- Two upright guide screws carry the front axle of a robotic mower. This part ties them to the plastic chassis.
- Datum: the middle of four chassis bosses, at the height of their tops. The bosses are 7.8 mm across, 36 mm to each side and 39 mm ahead and behind, with pilots for 3.9 mm tapping screws. Chassis ribs cross at each boss, 0.5 mm below its top: sideways from 11 mm off the middle line outward, and 6.5 mm ahead and behind.
- Guide screws: M8, 13 mm of thread, on the middle line 39 mm ahead and behind. Their shoulders seat 5 mm above the datum.
- A 5 mm finger of the axle moves down through the middle to a switch. The switch stands on the chassis floor; with its holder and screw it is 9 mm wide, reaches from 14 mm ahead of the middle to 8.5 mm behind, and ends 0.6 mm below the datum. Its 2 mm lead runs out to one side 20 mm behind the middle, with its top 8 mm below the datum.
- Within 14 mm ahead and behind the middle, stay within 13 mm of the middle line and less than 4 mm above the datum. The chassis floor is 10.5 mm below.
- Each guide screw pulls up with 130 N in a bump; jammed wheels add 16 N m of pitch.
- 50,000 a year.

The plan follows from the clearances: a bar across each pair of bosses, and a narrow spine between the bars where the axle sweeps. The spine is 22 mm wide. It also makes the two bars one piece, so the 16 N m becomes a push and pull over 78 mm: 205 N, or 103 N on each tapping screw. The bump adds 65 N to each.

It is die-cast in A380, because M8 threads under repeated pull would creep in plastic. The top is 3 mm thick, with skirts about 2.6 mm thick that reach 7.5 mm below it. This channel stays open at the bars' ends to let the chassis ribs in.

Each guide screw has a 16 mm boss, tapped for its full 13 mm and standing 2 mm proud of the top as the shoulder's seat. A 12 mm hole in the middle passes the switch finger. The walls have 1.5° of draft.

CAD program (OpenSCAD, mm):

```openscad
// Pivot saddle. Z is the height above the ground; the datum, at the tops of the chassis bosses, is z = 67.

$fn = 96;
eps = 0.01;

DRAFT = 1.5;
HOLE_DRAFT = 2;
BIG_CLEAR = 4.4;
GUIDE_Y = 39;
GUIDE_SEAT = 72;
GUIDE_THREAD = [8, 13];
SADDLE_TOP = 70;
SADDLE_T = 3;
SADDLE_SKIRT = 59.5;
SADDLE_WALL = 2.6;
// half sizes
SADDLE_SPINE = 11;
SADDLE_BAR = [43, 10];
SADDLE_SCREW_X = 36;

under_top = SADDLE_TOP - SADDLE_T;
thread_d = GUIDE_THREAD[0];
foot = GUIDE_SEAT - GUIDE_THREAD[1];

// Points of an arc about c, from angle a to angle b.
function arc(c, r, a, b, steps = $fn / 4) =
    [for (k = [0 : steps]) let (t = a + (b - a) * k / steps) c + r * [cos(t), sin(t)]];

// A spine between two cross bars of this half length, drawn in by a distance.
function saddle_outline(half, by = 0) =
    let (
        outer = GUIDE_Y + SADDLE_BAR[1] - by,
        inner = GUIDE_Y - SADDLE_BAR[1] + by,
        end = half - by,
        spine = SADDLE_SPINE - by,
        r = max(1 - by, 0.6),  // bar corners
        f = 4 + by,            // fillets between spine and bars
        right = concat(
            arc([end - r, -outer + r], r, -90, 0),
            arc([end - r, -inner - r], r, 0, 90),
            arc([spine + f, -inner + f], f, -90, -180),
            arc([spine + f, inner - f], f, 180, 90),
            arc([end - r, inner + r], r, -90, 0),
            arc([end - r, outer - r], r, 0, 90)
        )
    )
    concat(right, [for (p = right) -p]);

// The saddle outline through layers [z, inset], from the bottom up.
module prism(half, layers) {
    n = len(saddle_outline(half));
    last = len(layers) - 1;
    polyhedron(
        points = [for (l = layers) for (p = saddle_outline(half, l[1])) [p[0], p[1], l[0]]],
        faces = concat(
            [[for (i = [0 : n - 1]) i]],
            [for (k = [0 : last - 1]) for (i = [0 : n - 1])
                let (
                    j = (i + 1) % n,
                    low = k * n,
                    high = low + n
                )
                for (triangle = [
                    [low + i, high + i, high + j],
                    [low + i, high + j, low + j]
                ]) triangle],
            [[for (i = [n - 1 : -1 : 0]) last * n + i]]
        )
    );
}

// A drafted round boss or cored hole that is d across at its tip.
module boss(x, y, tip, root, d, draft = DRAFT) {
    high = abs(tip - root);
    translate([x, y, root])
        rotate([tip < root ? 180 : 0, 0, 0])
            cylinder(h = high, d1 = d + 2 * high * tan(draft), d2 = d);
}

module shell() {
    difference() {
        prism(SADDLE_BAR[0], [
            [SADDLE_SKIRT, (under_top - SADDLE_SKIRT) * tan(DRAFT)],
            [under_top, 0],
            [SADDLE_TOP, SADDLE_T * tan(DRAFT)]
        ]);
        // the channel runs out through the ends of the bars
        prism(60, [
            [SADDLE_SKIRT - 1, SADDLE_WALL],
            [under_top, SADDLE_WALL + (under_top - SADDLE_SKIRT + 1) * tan(DRAFT)]
        ]);
    }
}

difference() {
    union() {
        shell();
        for (y = [GUIDE_Y, -GUIDE_Y]) {
            boss(0, y, GUIDE_SEAT, under_top, 16);
            boss(0, y, foot, under_top + eps, 16);
        }
    }

    boss(0, 0, SADDLE_TOP + 1, under_top - 1, 12, HOLE_DRAFT);
    for (x = [SADDLE_SCREW_X, -SADDLE_SCREW_X], y = [GUIDE_Y, -GUIDE_Y])
        boss(x, y, SADDLE_TOP + 1, under_top - 1, BIG_CLEAR, HOLE_DRAFT);

    for (y = [GUIDE_Y, -GUIDE_Y])
        translate([0, y, foot - eps])
            cylinder(h = GUIDE_SEAT - foot + 2 * eps, d = thread_d);
}
```
